This part holds the fixed end of a ball screw in line with its motor. One design serves all three axes of a router, 180 a year.

Datum: the screw's axis and the inner face of a 4.76 mounting plate with a 47.5 hole.

- Motor, outside the plate: 60 square, pilot 38.1 and 1.6 high, four M5 on a 47.14 square.
- Coupling: 25 across, from 3 to 33 inside the plate. Its clamp screws lie 8.5 off the axis, at 8 and 28.
- Two bearings, 28 outside and 8 wide each, from 50.2 to 66.2.
- Bearing cap: 48 across, four M4 on a 38 circle.

On one axis a carriage plate lies alongside, 28 from the screw, and must hold the housing. On another, a table lies 31.9 above the screw, with a 4.8 bend radius in the corner, so the motor's clamp screw is reached only from the side.

Thrust is 1,700 N either way. The motor must come off without disturbing the screw, and the housing must shift 0.7 sideways for setting.

Motor and bearings must share one axis, so a single block of 6061-T6 carries both, milled from flat bar. A 46 spigot, 4.5 long, reaches into the plate's hole with 0.75 to spare all round. Its 38.1 bore centres the motor directly, so the plate's position doesn't matter.

The bearings sit in a 28 bore, 17 deep, against a shoulder 4 thick. Thrust shears it at 1,700 / (π × 28 × 4) = 4.8 MPa.

Two ears, 16 thick, take M5 screws of their own and hold the housing when the motor is off. They fill only the upper half of the sides, which leaves the lower half free for an 8 mm key hole to the motor's hub. A 32 x 38 window gives access from the front on the other two axes. For the axis with the carriage plate, the flat foot lies 28 from the screw's axis and has two M5 threads. The chamfer at the plate end is 2.2 along the top edge, to clear the table's bend, and 1.5 elsewhere. The wall is flat up to 27.16 above the screw. A 1.5 chamfer starts at 27.08: raised by 0.7, the edge rides 0.04 up the bend, and the housing no longer seats flat. With 2.2 it starts at 26.38, and at 27.08 when the housing is raised. Along the foot, 2.2 would cut into the motor's threads.

CAD program (build123d, mm):

```python
"""Drive housing. Carries the fixed bearings at one end and centres the motor at the other.

z runs along the screw's axis, away from the motor. Its zero is the screw's shoulder, 5 beyond the bearings, so the plate's inner face lies at z = -71.24.
Under the table +y is up; the flat foot looks along -y.
"""

import math
from build123d import *

PLATE = 4.76
PITCH = {2.5: 0.45, 3: 0.5, 4: 0.7, 5: 0.8, 6: 1, 8: 1.25, 16: 2}
CORE = {2.5: 2.05, 3: 2.5, 4: 3.3, 5: 4.2, 6: 5, 8: 6.8}
MOTOR_FACE = -76
NEMA_PITCH = 47.14
NEMA_PILOT = 38.1
HOUSING_S, HOUSING_SEAT, HOUSING_FRONT = 57.15, 28, -4
HOUSING_BACK = MOTOR_FACE + PLATE
SPIGOT = 46
SPIGOT_L = 4.5
WINDOW, WINDOW_Z, HOUSING_SCREWS = (32, 38, 7), -47, (44, -14)
EARS_W, EAR_T, EAR_R, EAR_SCREWS = 88.9, 16, 6.35, (74, 14)  # the ears hold the housing to its plate, with or without the motor
FIXED_BEARING = (12, 28, 8)
SPACER_L = 5
SHOULDER_D = 23
CHAMBER_Z = -25
BEARING_FLOOR = -SPACER_L - 2 * FIXED_BEARING[2]
CAP_PCD = 38
HOUSING_EDGE, TOP_EDGE = 1.5, 2.2
COUPLING_L = 30
COUPLING_Z = -38
COUPLING_SCREW = 8.5
KEY_WAY, KEY_WAY_AT = 8, (-COUPLING_SCREW, COUPLING_Z - 5 * COUPLING_L / 6)  # under the table the key reaches the motor's hub from the side
X, Y, Z = Vector(1, 0, 0), Vector(0, 1, 0), Vector(0, 0, 1)
HIGH = (Align.CENTER, Align.CENTER, Align.MAX)
SIDES = (-1, 1)


def at(point, z=Z, x=None):
    """A place whose z axis points along z."""
    z = Vector(z)
    return Plane(origin=Vector(*point), x_dir=x or (Y if abs(z.X) > 0.9 else X), z_dir=z).location


def facing(out, points):
    return [at(p, out) for p in points]


def row(pitch, count):
    return [pitch * (k - (count - 1) / 2) for k in range(count)]


def four(across, along, x=0, y=0):
    return [(x + a, y + b) for a in row(across, 2) for b in row(along, 2)]


def ring(diameter, angles):
    return [(diameter / 2 * math.cos(math.radians(a)), diameter / 2 * math.sin(math.radians(a))) for a in angles]


def on(z, points):
    return [(x, y, z) for x, y in points]


NEMA = four(NEMA_PITCH, NEMA_PITCH)
CAP_HOLES = ring(CAP_PCD, (0, 90, 180, 270))
EAR_HOLES = [(x, EAR_SCREWS[1]) for x in row(EAR_SCREWS[0], 2)]


def drill(out, points, d, depth):
    """Holes into a face that looks along out."""
    with Locations(*facing(out, points)):
        Cylinder(d / 2, depth, align=HIGH, mode=Mode.SUBTRACT)


def tap(out, points, m, depth):
    """Blind tapped holes: the thread, and the drill's run-out beyond it."""
    drill(out, points, m, depth)
    drill(out, points, CORE[m], depth + 2 * PITCH[m])


def lead_in(part, radius, z, size=0.5):
    """Chamfers the round edge of that radius at that height."""
    chamfer([e for e in part.edges().filter_by(GeomType.CIRCLE) if abs(e.radius - radius) < 1e-3 and abs(e.arc_center.Z - z) < 1e-3 and e.bounding_box().size.Z < 1e-3], size)


half, end = HOUSING_S / 2, HOUSING_BACK - SPIGOT_L
with BuildPart() as housing:
    with Locations((-EARS_W / 2, -HOUSING_SEAT, HOUSING_BACK)):
        Box(EARS_W, HOUSING_SEAT + half, HOUSING_FRONT - HOUSING_BACK, align=Align.MIN)
    chamfer(housing.edges().group_by(Axis.Z)[0].sort_by(Axis.Y)[-1], TOP_EDGE)  # clears the table's bend, even with the housing raised by 0.7
    chamfer(housing.edges().group_by(Axis.Z)[0].sort_by(Axis.Y)[:-1], HOUSING_EDGE)  # the other three edges
    with Locations(*[(s * HOUSING_S, 0, 0) for s in SIDES]):  # the sides are cut away, but for an ear on each
        Box(HOUSING_S, HOUSING_S, -HOUSING_BACK, align=(Align.CENTER, Align.MAX, Align.MAX), mode=Mode.SUBTRACT)
    with BuildSketch(Plane.XZ):
        with Locations(*[(s * HOUSING_S, HOUSING_BACK + EAR_T) for s in SIDES]):
            RectangleRounded(HOUSING_S, -HOUSING_BACK, EAR_R, align=(Align.CENTER, Align.MIN))
    extrude(amount=-half, mode=Mode.SUBTRACT)
    with Locations((0, 0, HOUSING_BACK)):
        Cylinder(SPIGOT / 2, SPIGOT_L, align=HIGH)
    drill(-Z, [(0, 0, end)], NEMA_PILOT, CHAMBER_Z - end)
    drill(Z, [(0, 0, HOUSING_FRONT)], SHOULDER_D, HOUSING_FRONT - CHAMBER_Z)
    drill(Z, [(0, 0, HOUSING_FRONT)], FIXED_BEARING[1], HOUSING_FRONT - BEARING_FLOOR)
    for radius, z in ((SPIGOT / 2, end), (NEMA_PILOT / 2, end), (FIXED_BEARING[1] / 2, HOUSING_FRONT)):
        lead_in(housing, radius, z, 0.4)
    with BuildSketch(Plane.XZ):  # window for the coupling's key
        with Locations((0, WINDOW_Z)):
            RectangleRounded(*WINDOW)
    extrude(amount=half, both=True, mode=Mode.SUBTRACT)
    drill(X, [(half, *KEY_WAY_AT)], KEY_WAY, HOUSING_S)
    tap(-Z, on(HOUSING_BACK, NEMA + EAR_HOLES), 5, 12)
    tap(Z, on(HOUSING_FRONT, CAP_HOLES), 4, 11)
    tap(-Y, [(x, -HOUSING_SEAT, HOUSING_SCREWS[1]) for x in row(HOUSING_SCREWS[0], 2)], 5, 11.5)

result = housing.part
```
